This bracket holds a round depth camera upright at the front edge of a drone's top deck.
- Datum: the deck's upper face, z = 0, with x = 0 at the stack's centre and the nose toward -x.
- The camera is 61 mm across, 26 mm deep and weighs 100 g. Two M3 holes in its back are 38 mm apart on an upright line through its axis.
- Its axis is 36.7 mm above the deck and its back is at x = -44, so that it looks out past the deck's edge.
- Two M3 screws hold the bracket down at x = -34, y = ±18 mm; a hex key must reach them from above.
- Shocks reach 5.5 g in any direction.
- Vents and sockets round the camera's rim stay free.
- 12 a year.

The camera is held only by its back, so the bracket is an angle: a 3 mm wall behind the camera and a 3 mm foot reaching aft to x = -28, under the screws. The wall is 57 mm wide and ends in a half round of 28.5 mm radius, 2 mm inside the camera's rim, which leaves vents and sockets open.

At 5.5 g the camera pulls with 5.4 N, 34 mm above the foot. That is 182 N mm over 85 mm³, about 2 MPa in the nylon, so stiffness matters more than strength. Two 2 mm gussets brace the wall up to 18 mm. They stand at the outer edges, clear of the screws at ±18 mm and of the key.

It is printed in PA12 powder as one piece. A bent sheet would need its gussets added, and a dozen a year is too few for a mould.

The part in OpenSCAD (millimetres):

```openscad
// Lidar bracket. Stands on the top deck (z = 0) behind the lidar camera.

$fn = 96;
eps = 0.01;

PLATE_T = 1.2;
ROOF_T = 1.5;
DECK_GAP = 16;  // from the centre line of the drone's arms, where SENSOR_Z to LIDAR_Z count from, to the plates above and below it
PLATE_OUT = DECK_GAP + PLATE_T;
M3_CLEAR = 3.4;
BOARD_T = 1.6;
BAY_H = 60;
POST_L = 26;
DECK_T = 3;
LOW_DECK_T = 2;
SENSOR_Z = PLATE_OUT + BAY_H;
SENSOR_TOP = SENSOR_Z + ROOF_T;
LOW_DECK_Z = SENSOR_TOP + POST_L;
COMPUTER_Z = LOW_DECK_Z + LOW_DECK_T + POST_L;
TOP_DECK_Z = COMPUTER_Z + BOARD_T + POST_L;
LIDAR_D = 61;
LIDAR_X = -44;
LIDAR_Z = 200;
LIDAR_SCREW = 19;
BRACKET_T = 3;
BRACKET_END = -28;
BRACKET_SCREWS = [[-34, -18], [-34, 18]];
GUSSET_T = 2;
GUSSET_H = 18;

centre = LIDAR_Z - TOP_DECK_Z - DECK_T;
half = LIDAR_D / 2 - 2;

// A box between those faces.
module block(x0, x1, y0, y1, z0, z1) {
    translate([x0, y0, z0])
        cube([x1 - x0, y1 - y0, z1 - z0]);
}

module upright() {
    translate([LIDAR_X, 0, 0])
        rotate([90, 0, 90])
            linear_extrude(BRACKET_T)
                difference() {
                    union() {
                        translate([-half, 0])
                            square([2 * half, centre]);
                        translate([0, centre])
                            circle(half);
                    }
                    for (z = [-LIDAR_SCREW, LIDAR_SCREW])
                        translate([0, centre + z])
                            circle(d = M3_CLEAR);
                }
}

// Side profile of the foot, the upright and the web between them.
module gusset() {
    rotate([90, 0, 0])
        linear_extrude(GUSSET_T)
            polygon([
                [LIDAR_X, 0],
                [BRACKET_END, 0],
                [BRACKET_END, BRACKET_T],
                [LIDAR_X + BRACKET_T, GUSSET_H],
                [LIDAR_X, GUSSET_H]
            ]);
}

module bracket() {
    difference() {
        union() {
            upright();
            block(LIDAR_X, BRACKET_END, -half, half, 0, BRACKET_T);
            for (y = [-half, half - GUSSET_T])
                translate([0, y + GUSSET_T, 0])
                    gusset();
        }
        for (p = BRACKET_SCREWS)
            translate([p[0], p[1], -eps])
                cylinder(d = M3_CLEAR, h = BRACKET_T + 2 * eps);
    }
}

bracket();
```
